This plate closes the top of a circuit-board cage and is also where one hand lifts it: 255 N at the centre. We need 10,000 a year. A loader's clamp fixes the outline at 320 (x) by 355 mm (y). Datum: centre of the inner face. Outside that face, everything must stay within 9 mm of it; inside, a moving shaft passes 8 mm from it, and feet slide along the face itself at y = ±84 to ±145, where it must stay flat.

- M5 screws: four posts at (±148, ±165.5), cap heads 8.5 mm across; two brackets at (-132.5, ±109).
- Two plastic racks, middles at x = 18, snap into slots 4 mm wide: five at y = ±104.3, pitch 60, 17.96 mm long; four at y = ±91, pitch 78, 9.96 mm long. Lengthen each by 0.02 mm per mm from the middle, for growth.
- Clamps at y = ±137 travel from x = -61.5 to 143. Their necks are 6 x 8 mm, and their 16 mm heads, outside, must pass through near x = -93.
- A stop rod, which is an accessory, needs holes at x = 0 and ±101.5: 9 mm at y = ±160 and 5.5 mm at y = ±170.

Grip strips will be cut to suit your edges. The plate must conduct.

The hand load and the 9 mm height settle the form. A separate handle would not fit, so two windows leave a bridge 44.2 mm wide in the sheet. Its edges turn inward over 95 mm, and each window gives the fingers about 74 x 98 mm.

I use 1.2 mm S355, blanked, pressed, folded and zinc coated, with 1.8 mm bend radii. The middle is pressed outward by 5 mm with 45 degree walls, which stiffens the sheet and stays below the 9 mm rims. The rims along y run right through; the other two stop 17 mm from the corners, which lets the corners fold and clears the post screws.

R5 reliefs end the bridge's bends and leave a flat neck 28.2 mm wide. Their edges are estimated to reach yield at 255 N, so this needs a test. The clamp slots are 6.5 mm wide and start in 17 mm keyholes.

CAD program (build123d, mm):

```python
"""Top plate, drawn upside down: its inner face is at z = 0 and its outside looks towards -Z."""

from math import radians, tan
from build123d import *

WIDTH = 320
LENGTH = 355
FIXED_X = -127
LINE_Y = 109  # line of the brackets and the racks
SNUG = 0.04
M5_CLEAR = 5.5
SHEET, RIM, RETURN = 1.2, 9, 10
BEND_R = 1.5 * SHEET  # for structural sheet, which the handle needs under a full rack
CORNER_GAP = 17  # two rims run right through, and the other two stop this far from the corners
KEY_NOTCH = (4, 18)  # in the through rims, clears the post screws
DISH_L, DISH_W, DISH_R, DISH_H, DISH_SLOPE = 263, 148, 10, 5, 45
WINDOW_X, WINDOW_W, WINDOW_R = 96, 98, 4
LIP_X, LIP_TOP, LIP_L, RELIEF_R = 21.5, 1.5, 95, 5
LIP_ROOT = LIP_X - SHEET / 2 - BEND_R
SLOT_Y, SLOT_END, KEYHOLE_X, KEYHOLE_D = 137, 147, -93, 17
SLOT_W = 6.5  # takes the thinnest neck on which the clamp's flange can be headed
EDGE_PITCH, EDGE_HOLES = 101.5, ((160, 9), (170, 5.5))  # y, diameter; they take a stop rod, which is an accessory
DISH_HOLE_X, DISH_HOLES = 119, ((42, 11), (-42, 6))
POST_X = 148
POST_Y = 165.5
FOOT_SCREW = 5.5
TRACK_X = 18
STEP_Y = -20
TAB_SLOT = 4
GROWTH = 0.01  # the middle tab is tight and the others are free, so both racks grow from one x when warm
TAB_ROWS = ((-2.7, 1, 5, 60, 18), (STEP_Y, -1, 4, 78, 10))  # barbed face, the way it looks, count, pitch, length
SIDES = (1, -1)
LOW = (Align.CENTER, Align.CENTER, Align.MIN)
POST_PLACES = [(POST_X, POST_Y), (-POST_X, POST_Y), (-POST_X, -POST_Y), (POST_X, -POST_Y)]
FOOT_PLACES = [(FIXED_X - FOOT_SCREW, s * LINE_Y) for s in SIDES]
PLATE_HOLES = [(x, y, M5_CLEAR) for x, y in POST_PLACES + FOOT_PLACES]
PLATE_HOLES += [(k * EDGE_PITCH, s * y, d) for k in (-1, 0, 1) for s in SIDES for y, d in EDGE_HOLES]
DISH_PLACES = [(s * DISH_HOLE_X, s * y, d) for s in SIDES for y, d in DISH_HOLES]
LONG_TABS, SHORT_TABS = ([((k - (n - 1) / 2) * pitch, y, way, long) for k in range(n)] for y, way, n, pitch, long in TAB_ROWS)
TABS = LONG_TABS + SHORT_TABS
TAB_SLOTS = [(TRACK_X + s * x, s * (LINE_Y + y - way * TAB_SLOT / 2), long - SNUG + 2 * GROWTH * abs(x))
             for x, y, way, long in TABS for s in SIDES]


def patch(x0, x1, y0, y1, mode=Mode.ADD):
    """A rectangle by its four sides."""
    with Locations(((x0 + x1) / 2, (y0 + y1) / 2)):
        return Rectangle(abs(x1 - x0), abs(y1 - y0), mode=mode)


def corners_at(sketch, places):
    return [sketch.vertices().sort_by_distance(place)[0] for place in places]


def rim_section(edge):
    """The plate's edge, folded outward and back in."""
    with BuildSketch() as rim:
        with Locations((edge - RETURN, -RIM / 2)):
            RectangleRounded(2 * RETURN, RIM, BEND_R + SHEET)
            RectangleRounded(2 * (RETURN - SHEET), RIM - 2 * SHEET, BEND_R, mode=Mode.SUBTRACT)
        patch(0, edge - RETURN, -RIM, 0, Mode.SUBTRACT)
        mirror(about=Plane.YZ)
    return rim.sketch


def dish(depth):
    """What fills the plate's embossed middle, down to this depth in the sheet."""
    grow = depth * tan(radians(DISH_SLOPE / 2))
    with BuildPart() as filling:
        with BuildSketch(Plane.XY.offset(-depth)):
            RectangleRounded(DISH_L + 2 * grow, DISH_W + 2 * grow, DISH_R + grow)
        extrude(amount=-DISH_H)
        draft(filling.faces().filter_by(Plane.XY, reverse=True), Plane.XY.offset(-depth), -DISH_SLOPE)
        with Locations((0, 0, -depth)):
            Box(DISH_L + DISH_R, DISH_W + DISH_R, SHEET, align=LOW)
        brim = filling.faces().filter_by(Plane.XY).sort_by(Axis.Z)[1]
        fillet(brim.inner_wires()[0].edges(), 4 * SHEET - depth)
        fillet(filling.edges().group_by(Axis.Z)[0], 3 * SHEET + depth)
    return filling.part


def tray(across, along):
    """A sheet with four rims; the two that lie along y run right through."""
    through_rims, short_rims, short = rim_section(across / 2), rim_section(along / 2), across - 2 * CORNER_GAP
    notch_x, notch_y = across / 2 - RETURN + KEY_NOTCH[0], along / 2 - KEY_NOTCH[1]
    with BuildPart() as sheet:
        with BuildSketch():
            Rectangle(across - 2 * RETURN, along)
            with GridLocations(0, along, 1, 2):
                Rectangle(short + 3 * SHEET, 6 * SHEET, mode=Mode.SUBTRACT)
        extrude(amount=-SHEET)
        extrude(Plane.XZ * through_rims, along / 2, both=True)
        extrude(Plane.YZ * short_rims, short / 2, both=True)
        with BuildSketch(Plane.XY.offset(-RIM)):
            Polygon((notch_x, notch_y), (notch_x, along / 2), (across / 2 - RETURN, along / 2),
                    (across / 2 - RETURN, notch_y - KEY_NOTCH[0]), align=None)
            mirror(about=Plane.YZ)
            mirror(about=Plane.XZ)
        extrude(amount=SHEET, mode=Mode.SUBTRACT)
    return sheet.part


def handle_windows(tongue):
    """Two windows, into which the handle's tongues reach this far; wide round reliefs spare its roots."""
    with BuildSketch() as reliefs:
        with GridLocations(2 * LIP_ROOT, LIP_L + 2 * RELIEF_R, 2, 2):
            Circle(RELIEF_R)
        Rectangle(2 * LIP_X - SHEET, DISH_W, mode=Mode.INTERSECT)
    with BuildSketch() as windows:
        RectangleRounded(2 * WINDOW_X, WINDOW_W, WINDOW_R)
        Rectangle(2 * LIP_ROOT, WINDOW_W, mode=Mode.SUBTRACT)
        Rectangle(2 * tongue, LIP_L, mode=Mode.SUBTRACT)
        add(reliefs.sketch)
        fillet(corners_at(windows, [(i * LIP_X, k * y / 2) for i in SIDES for k in SIDES for y in (WINDOW_W, DISH_W)]), SHEET)
    return windows.sketch


sheet = tray(WIDTH, LENGTH)

boss, hollow, windows = dish(SHEET), dish(0), handle_windows(LIP_ROOT)
with BuildPart() as plate:
    add([sheet, boss])
    add(hollow, mode=Mode.SUBTRACT)
    # Two windows, and between them the handle with its turned-in lips
    extrude(windows, RIM, dir=(0, 0, -1), mode=Mode.SUBTRACT)
    with BuildSketch(Plane.XZ):
        RectangleRounded(2 * LIP_X + SHEET, 2 * (DISH_H + SHEET), BEND_R + SHEET)
        RectangleRounded(2 * LIP_X - SHEET, 2 * DISH_H, BEND_R, mode=Mode.SUBTRACT)
        patch(-WINDOW_X, WINDOW_X, LIP_TOP, RIM, Mode.SUBTRACT)
    extrude(amount=LIP_L / 2, both=True)
    # Holes, tab slots and keyhole slots
    with BuildSketch():
        for x, y, d in PLATE_HOLES + DISH_PLACES:
            with Locations((x, y)):
                Circle(d / 2)
        for x, y, long in TAB_SLOTS:
            with Locations((x, y)):
                Rectangle(long, TAB_SLOT)
        with Locations([(KEYHOLE_X, s * SLOT_Y) for s in SIDES]):
            Circle(KEYHOLE_D / 2)
            Rectangle(SLOT_END - KEYHOLE_X, SLOT_W, align=(Align.MIN, Align.CENTER))
    extrude(amount=-DISH_H - SHEET, mode=Mode.SUBTRACT)

result = plate.part
```
